The lithium cell in a toy drone lies loose in its bay and would rattle. Fill the gap above it.

The cell's top, 20 x 37 mm, is 3.0 mm below the underside of the flight board. Between them is a tray with a window of 13 x 21 mm, and your part has to pass through that. The cell weighs 13 g. It is pushed in from below by the user, who then snaps a light plastic door shut under it, so the push on the cell should stay near 1 N. Pouch cells swell a little with age, and heights vary by a few tenths; allow for both. The part must stay in the drone when the cell comes out. It must not scratch the pouch or conduct. One goes into each drone, 200,000 a year.

A soft push over a varying gap is a job for open-cell polyurethane foam. I make it 4 mm thick, so that the 3.0 mm gap squeezes it by a quarter. It keeps touching when the gap is a few tenths wider, and gives way when the cell swells.

The pad is 12 mm square, which leaves 0.5 mm on each side in the 13 mm window. At about 8 kPa it pushes with 0.008 x 144 = 1.2 N. That is nine times the cell's weight, yet the door still shuts easily.

It is die-cut from self-adhesive sheet and stuck to the board, so it stays behind when the cell is taken out. The corners have a 1 mm radius.

The part in build123d (millimetres):

```python
"""Cell pad."""

from functools import cache
from build123d import *

PAD_W = 12
FOAM_T = 4


@cache
def make_cell_pad():
    with BuildPart() as pad:
        with BuildSketch():
            RectangleRounded(PAD_W, PAD_W, 1)
        extrude(amount=FOAM_T)
    return pad.part


result = make_cell_pad()
```
